A joint motor needs a rear cover that holds its back bearing and carries the brake and a circuit board. Take z from the joint's gear seat.

The motor's case is 71 mm across, with a 58 mm bore, and ends at z 57. On 64.5 mm it has four M4 through-screws at 45°, two M2.5 threads at 90° and 270°, and a 3 mm pin at 180°. The stator ends at z 54.7.

The bearing is 17 × 26 × 5, from z 55. Its outer ring must float against a wave washer that gives 25 N when 1 mm high.

The brake stands at z 61, with a 30.04 mm recess 1.2 mm deep and three M2.5 screws on 40 mm from 0°. Its hub, 20 mm across, turns with the shaft and reaches into the cover as far as z 60.5. Three M3 board pillars stand on 53 mm from 60°. A motor lead leaves at 80°, 26 mm from the axis.

Brake torque 0.32 N m. Yearly need: 600.

The cover's work is alignment: case, bearing and brake on one axis. Turned from 6061-T6, its round seats can be cut true to each other.

A spigot 57.97 mm across enters the case by 2 mm. The bearing seat is 26.02 mm, so the outer ring can slide. It is 6 mm deep for a 5 mm bearing, which leaves the 1 mm that the wave washer needs. A 1 mm lip behind it, with a 21.5 mm bore, carries the washer's 25 N.

On the back a 30 mm nose stands 1 mm proud and centres the brake in its recess.

The disc is 4 mm thick at the rim, where the M4 screws clamp it, and 6 mm inside the spigot. The threads for brake and pillars lie in the thicker part. A 3 mm pin hole sets the angle, and a 4 mm hole lets the motor lead out.

CAD program (CadQuery, mm):

```python
"""End shield. Its nose centres the brake."""

from math import cos, radians, sin
import cadquery as cq

LEAD = 0.5
CLOCK_HOLE = 3.02
CARRIER_D = 71
CARRIER_TOP = 57
CARRIER_HOLE = 4.3
STATOR_D = 58
BEARING_D = 26
BEARING_WIDTH = 5
BEARING_LIP = 23.5
BEARING_SEAT = BEARING_D + 0.02
REAR_BEARING_Z = 55
WAVE_ROOM = 1
SHIELD_TOP = 61
SHIELD_NOSE_D = 30
SHIELD_NOSE_TOP = 62
MOTOR_PCD = 64.5
BRAKE_PCD = 40
PILLAR_PCD = 53
MOTOR_LEAD_ANGLE = 80
MOTOR_LEAD_HOLE = 4
CLEAR = {2.5: 2.9, 3: 3.4, 5: 5.5, 6: 6.6}


def on_circle(pcd, count, start=0):
    return [(pcd / 2 * cos(a), pcd / 2 * sin(a)) for a in (radians(start + 360 * k / count) for k in range(count))]


MOTOR_HOLES = on_circle(MOTOR_PCD, 4, 45)
BRAKE_HOLES, PILLAR_HOLES = on_circle(BRAKE_PCD, 3), on_circle(PILLAR_PCD, 3, 60)
(MOTOR_LEAD_AT,) = on_circle(STATOR_D - 6, 1, MOTOR_LEAD_ANGLE)
SHIELD_HOLES = on_circle(MOTOR_PCD, 2, 90)
SHIELD_PIN = on_circle(MOTOR_PCD, 1, 180)

SHIELD_OUTSIDE = [(STATOR_D / 2 - LEAD, REAR_BEARING_Z), (STATOR_D / 2 - 0.015, REAR_BEARING_Z + LEAD), (STATOR_D / 2 - 0.015, CARRIER_TOP), (CARRIER_D / 2, CARRIER_TOP)]
SHIELD_NOSE = [(SHIELD_NOSE_D / 2 - 0.3, SHIELD_NOSE_TOP), (SHIELD_NOSE_D / 2, SHIELD_NOSE_TOP - 0.3), (SHIELD_NOSE_D / 2, SHIELD_TOP), (CARRIER_D / 2, SHIELD_TOP)]
WAVE_Z = REAR_BEARING_Z + BEARING_WIDTH
SHIELD_BORE = [(BEARING_D / 2 + 0.3, REAR_BEARING_Z), (BEARING_SEAT / 2, REAR_BEARING_Z + 0.3), (BEARING_SEAT / 2, WAVE_Z + WAVE_ROOM),
               (BEARING_LIP / 2 - 1, WAVE_Z + WAVE_ROOM), (BEARING_LIP / 2 - 1, SHIELD_NOSE_TOP)]

part = (
    cq.Workplane("XZ")
    .polyline([*SHIELD_OUTSIDE, *SHIELD_NOSE[::-1], *SHIELD_BORE[::-1]])
    .close()
    .revolve(360, (0, 0, 0), (0, 1, 0))
)
for d, holes in ((CARRIER_HOLE, MOTOR_HOLES), (CLEAR[2.5], SHIELD_HOLES), (CLOCK_HOLE, SHIELD_PIN), (2.5, BRAKE_HOLES), (3, PILLAR_HOLES), (MOTOR_LEAD_HOLE, [MOTOR_LEAD_AT])):
    part = part.cut(
        cq.Workplane("XY", origin=(0, 0, REAR_BEARING_Z))
        .pushPoints(holes)
        .circle(d / 2)
        .extrude(SHIELD_TOP - REAR_BEARING_Z)
    )

result = part
```
